- Closes the battery bay in the underside of an indoor robot and carries the battery. Shop staff open it with a screwdriver.
- Datum: the bay's centre on the chassis' underside, 14 mm above the floor; y toward the plug.
- Bay: 79 mm in x, 74 in y, corners of radius 2, roof 44 mm up. A foam pad 6 mm thick hangs from the roof and should be squeezed by about 2 mm.
- Battery: 77 × 72 × 38 mm, 0.4 kg. A jolt of 5 g makes that 20 N.
- A plug pocket joins the bay: x = ±22, y = 31 to 63. It must be covered too.
- Two bosses with 2.3 mm pilot holes at x = ±48.5, y = 0.
- The wheel units start at x = ±63, with lobes that reach in to ±53 at y = 21 and ±51 at y = 61. Keep 8 mm clear above the floor.
- 3,000 a year.

A flat ABS moulding, 2.5 mm thick, covers the bay with 5 mm of overlap all round and extends over the plug pocket. Ears take a thread-forming screw at each side. They end 54.5 mm from the middle, clear of the wheel units.

The battery leaves 44 − 38 = 6 mm of height, which the pad fills unsqueezed. A lip and three ribs, 2 mm high, lift the battery by the 2 mm that the pad should give. The lip also enters the bay with 0.3 mm of room a side and locates the door before the screws go in.

The squeezed pad pushes on the door too, all the time. Its foam must be soft enough to give the 2 mm under no more than 10 N. If these 10 N and the jolt's 20 N act in the middle of the 97 mm between screws, the plate sees 30 × 97 / 4 over 87 mm³, about 8 MPa. That is low for ABS.

Screw heads included, the door stays about 9 mm above the floor.

The part in FreeCAD (millimetres):

```python
"""Battery door. ."""

import FreeCAD as App
import Part
from FreeCAD import Vector

WALL = 2.5
CLEAR = 3.4
BAY_Y = -41
BAY = (79, 74)
DOOR_LIP = 2
DOOR_SCREW_X = 48.5
PLUG_POCKET = (-22, 22, -10, 22)
SIDES = (1, -1)


def pair(*places):
    """The places, and their mirror images across x = 0."""
    return [(s * x, y) for s in SIDES for x, y in places]


def holes(shape, places, z0, z1, d):
    rods = [Part.makeCylinder(d / 2, abs(z1 - z0), Vector(x, y, min(z0, z1))) for x, y in places]
    return shape.cut(rods)


def patch(x0, x1, y0, y1, z0, z1, r=0):
    box = Part.makeBox(x1 - x0, y1 - y0, z1 - z0, Vector(x0, y0, z0))
    if r:
        upright = [e for e in box.Edges if e.BoundBox.ZLength > (z1 - z0) / 2]
        box = box.makeFillet(r, upright)
    return box


def slot(half, r, z0, z1):
    """A slot along x, with its end centres at -half and half."""
    wire = Part.Wire([
        Part.LineSegment(Vector(-half, -r, z0), Vector(half, -r, z0)).toShape(),
        Part.Arc(Vector(half, -r, z0), Vector(half + r, 0, z0), Vector(half, r, z0)).toShape(),
        Part.LineSegment(Vector(half, r, z0), Vector(-half, r, z0)).toShape(),
        Part.Arc(Vector(-half, r, z0), Vector(-half - r, 0, z0), Vector(-half, -r, z0)).toShape(),
    ])
    return Part.Face(wire).extrude(Vector(0, 0, z1 - z0))


def grown(outline, by):
    x0, x1, y0, y1 = outline
    return x0 - by, x1 + by, y0 - by, y1 + by


w, l = BAY
bay = (-w / 2, w / 2, -l / 2, l / 2)

door = patch(*grown(bay, 5), -WALL, 0, 6)
door = door.fuse([
    slot(DOOR_SCREW_X, 6, -WALL, 0),
    patch(*grown(PLUG_POCKET, 5), -WALL, 0, 6).translated(Vector(0, -BAY_Y, 0)),
]).removeSplitter()

lip = patch(*grown(bay, -0.3), 0, DOOR_LIP, 2)
lip = lip.cut(patch(*grown(bay, -2), 0, DOOR_LIP, 1))
ribs = [patch(x - 0.8, x + 0.8, -l / 2 + 1, l / 2 - 1, 0, DOOR_LIP) for x in (-22, 0, 22)]
lip = lip.fuse(ribs).removeSplitter()

door = door.fuse(lip).removeSplitter()
door = holes(door, pair((DOOR_SCREW_X, 0)), -WALL, 0, CLEAR)

result = door
Part.show(result)
```
